A flight controller's circuit board, 41 x 27 mm, lies in a tray with a 46 x 32 mm outline and needs its upper enclosure. Let zero be the middle of the board's upper face, with x lengthwise. The tray's rim ends 0.3 mm below that face. Two 2.2 mm tapping screws come up through the board at y = 9.8 and -9.8 and reach 6.4 mm above it. At each end stands a pin header, 20.9 mm wide and 8.6 mm high, with its face at x = 18 or -18, and plugs 7.8 mm high and 14 mm long push onto it from outside, with their middle 4.5 mm above the board. One plug at each end has a rib on top, 1.2 mm wide and 1.4 mm high, at y = 8.9, and must not go in the wrong way. The deck above leaves 28 mm. It sits inside the airframe and is handled gently, and 20,000 are made a year.

Nothing loads this cover beyond the hands that push the plugs in, so ABS with a 1.5 mm wall is enough, moulded in a plain two-part tool without side cores.

That rules the ports. Each is open at the rim, so a wedge on the core can form it. It is 22 mm wide at its top and 9 mm high, and its sides lean 3 degrees so that the steel shuts off cleanly. A 1.8 mm keyway above each port, at y = 8.9, lets the ribbed plug in one way up only.

Two bosses hang from the roof to the board, with 1.8 mm pilot holes for the screws. They end level with the rim and press on the board itself, so the screws clamp the board. The cover is 13 mm high, with 1 degree of draft and a 1.5 mm radius round its top.

The model, in FreeCAD:

```python
"""Controller cover. z = 0 at the seam."""

import math
import FreeCAD as App
import Part
from FreeCAD import Vector

DRAFT, SHUT_OFF, ROOT_FILLET = 1, 3, 0.5  # shut-off is the draft where the mould's halves slide on each other
FC_SIZE, FC_WALL, FC_SEAM, FC_CORNER = (46, 32, 19), 1.5, 6, 3
FC_SCREW_AT = 9.8
FC_BOSS_D = 4.6
FC_PILOT = 1.8
PIN_PITCH = 2.54
CHANNELS = 8
PORT = (22, 9)
PLUG = (14, 2.4, 7.8)
KEY_W, KEY_H, KEY_PLAY = 1.2, 1.4, 0.3  # the rib on a six-way plug
SIDES = (1, -1)


def lean(height, angle=DRAFT):
    return height * math.tan(math.radians(angle))


def rounded_rectangle(length, width, radius, z):
    x, y = length / 2, width / 2
    r, m = radius, radius * (1 - math.sqrt(0.5))
    edges = [
        Part.LineSegment(Vector(-x + r, -y, z), Vector(x - r, -y, z)),
        Part.Arc(Vector(x - r, -y, z), Vector(x - m, -y + m, z), Vector(x, -y + r, z)),
        Part.LineSegment(Vector(x, -y + r, z), Vector(x, y - r, z)),
        Part.Arc(Vector(x, y - r, z), Vector(x - m, y - m, z), Vector(x - r, y, z)),
        Part.LineSegment(Vector(x - r, y, z), Vector(-x + r, y, z)),
        Part.Arc(Vector(-x + r, y, z), Vector(-x + m, y - m, z), Vector(-x, y - r, z)),
        Part.LineSegment(Vector(-x, y - r, z), Vector(-x, -y + r, z)),
        Part.Arc(Vector(-x, -y + r, z), Vector(-x + m, -y + m, z), Vector(-x + r, -y, z)),
    ]
    return Part.Wire([e.toShape() for e in edges])


def drafted_block(length, width, corner, height, top_fillet):
    """A rounded block that narrows upwards, with a fillet around its top."""
    d = lean(height)
    block = Part.makeLoft([
        rounded_rectangle(length, width, corner, 0),
        rounded_rectangle(length - 2 * d, width - 2 * d, corner - d, height),
    ], True, True)
    return block.makeFillet(top_fillet, [e for e in block.Edges if e.CenterOfMass.z > height - 0.01])


FC_SCREWS = [(0, s * FC_SCREW_AT) for s in SIDES]
CHANNEL_YS = [(k - (CHANNELS - 1) / 2) * PIN_PITCH for k in range(CHANNELS)]


def case_room(height):
    """The inside of a half of the case, with its open rim on z = 0 and its floor above."""
    return drafted_block(FC_SIZE[0] - 2 * FC_WALL, FC_SIZE[1] - 2 * FC_WALL, FC_CORNER - FC_WALL,
                         height - FC_WALL, ROOT_FILLET)


def case_shell(height):
    return drafted_block(FC_SIZE[0], FC_SIZE[1], FC_CORNER, height, 1.5).cut(case_room(height))


def port_cutter(x, depth):
    half, high = PORT[0] / 2, PORT[1]
    y, slot, top = CHANNEL_YS[-1], KEY_W / 2 + KEY_PLAY, (PORT[1] + PLUG[2]) / 2 + KEY_H + KEY_PLAY
    keyway = [(y + slot + lean(top - high, SHUT_OFF), high), (y + slot, top), (y - slot, top), (y - slot - lean(top - high, SHUT_OFF), high)]
    corners = [(-half - lean(high, SHUT_OFF), 0), (half + lean(high, SHUT_OFF), 0), (half, high), *keyway, (-half, high)]
    outline = Part.makePolygon([Vector(x, cy, cz) for cy, cz in corners + corners[:1]])
    cutter = Part.Face(outline).extrude(Vector(depth, 0, 0))
    for corner_y, radius in ((half, 0.5), (-half, 0.8)):
        corner = Vector(x + depth / 2, corner_y, high)
        cutter = cutter.makeFillet(radius, [e for e in cutter.Edges if e.CenterOfMass.distanceToPoint(corner) < 0.01])
    return cutter


height = FC_SIZE[2] - FC_SEAM
shell, boss = case_shell(height), height - FC_WALL

bosses = [Part.makeCone(FC_BOSS_D / 2, FC_BOSS_D / 2 + lean(boss, 0.6), boss, Vector(x, y, 0)) for x, y in FC_SCREWS]
pilots = [Part.makeCone(FC_PILOT / 2, FC_PILOT / 2 - lean(boss, 0.5), boss, Vector(x, y, 0)) for x, y in FC_SCREWS]
cover = shell.multiFuse(bosses).removeSplitter()
for pilot in pilots:
    cover = cover.cut(pilot)
for s in SIDES:
    cover = cover.cut(port_cutter(s * FC_SIZE[0] / 2 - 3, 6))

result = cover.removeSplitter()
Part.show(result)
```
